The head of a small robot is a thin plastic dome that a servo in the neck turns from side to side. Design the piece that joins the two.

- Below: a 20 mm disc horn with four M2 threads on a 15 mm circle. Its M3 centre screw has a head 5.6 mm across, which stands above the horn.
- Above: an oval dome, 46 mm wide and 62 mm long outside, with a 1 mm wall. Towards its open lower rim it widens by 0.2 to 0.3 mm a side. The neck's axis is 11 mm behind the oval's middle.
- The dome has three clearance holes for M2 screws, 2.3 mm above its rim: one at each side and one at the back. The front must stay clean.
- The dome comes off for repairs, and its rim should be protected in a fall.
- The servo stalls at 0.8 N m. One piece a year.

An oval part that centres a thin dome and also holds its screws needs a thick upright wall, which folded sheet can't give. For a single piece, milling from 6061-T6 needs no special tool.

The floor is 2 mm thick and stands at least 1.2 mm out beyond the dome's rim all round, so it takes knocks before the rim does. On it stands an oval spigot, 5 mm high, with at least 0.2 mm of play inside the dome and a 0.3 mm lead-in. Its wall is 3.5 mm thick, enough length for M2 threads without nuts. The three threads sit 2.5 mm above the floor, which holds the dome's rim 0.2 mm clear of it.

The horn's holes are 11 mm behind the middle, with a 6.5 mm opening for the centre screw. At stall each horn screw carries 0.8 / (4 × 0.0075) = 27 N. The inside of the spigot is left open for the screwdriver.

The model, in CadQuery:

```python
"""Head base."""

import math
import cadquery as cq

M2 = 2
M2_CLEAR = 2.4
EDGE_BREAK = 0.3  # the spigot's lead-in
HORN_CIRCLE = 15
HORN_SCREW_ROOM = 6.5  # the floor's hole round the horn's centre screw
DOME_L, DOME_W, DOME_WALL, DOME_AHEAD = 62, 46, 1, 11  # ahead: from the neck's axis to the dome's middle
HEAD_RIM, HEAD_FLOOR, SPIGOT_H, SPIGOT_WALL, SPIGOT_PLAY = 1.5, 2, 5, 3.5, 0.2
DOME_SCREW_Z = HEAD_FLOOR + SPIGOT_H / 2


def horn_holes(u=0, v=0):
    half = HORN_CIRCLE / 2 * math.sqrt(0.5)
    return [(u + a * half, v + b * half) for a in (-1, 1) for b in (-1, 1)]


def horn_seat(body, u=0, v=0):
    """Mates with a 20 mm disc horn: four M2 on a 15 mm circle, and room for its centre screw."""
    return (
        body.pushPoints(horn_holes(u, v))
        .circle(M2_CLEAR / 2)
        .cutThruAll()
        .pushPoints([(u, v)])
        .circle(HORN_SCREW_ROOM / 2)
        .cutThruAll()
    )


def dome_screw_planes():
    """At the back and the two sides of the dome, on its oval, and facing outward."""
    a, b = DOME_W / 2, DOME_L / 2
    return [
        cq.Plane(origin=(x * a, y * b, DOME_SCREW_Z), xDir=(0, 0, 1), normal=(x, y, 0))
        for x, y in ((-1, 0), (1, 0), (0, 1))
    ]


a, b, inset = DOME_W / 2, DOME_L / 2, DOME_WALL + SPIGOT_PLAY

spigot = (
    cq.Workplane("XY", origin=(0, 0, HEAD_FLOOR))
    .ellipse(a - inset, b - inset)
    .extrude(SPIGOT_H)
    .faces(">Z")
    .edges()
    .chamfer(EDGE_BREAK)
)
spigot = spigot.cut(
    cq.Workplane("XY", origin=(0, 0, HEAD_FLOOR))
    .ellipse(a - inset - SPIGOT_WALL, b - inset - SPIGOT_WALL)
    .extrude(SPIGOT_H)
)

base = cq.Workplane("XY").ellipse(a + HEAD_RIM, b + HEAD_RIM).extrude(HEAD_FLOOR).union(spigot)
base = horn_seat(base, 0, DOME_AHEAD)
for plane in dome_screw_planes():
    base = base.cut(cq.Workplane(plane).circle(M2 / 2).extrude(-inset - SPIGOT_WALL - 1))

result = base
```
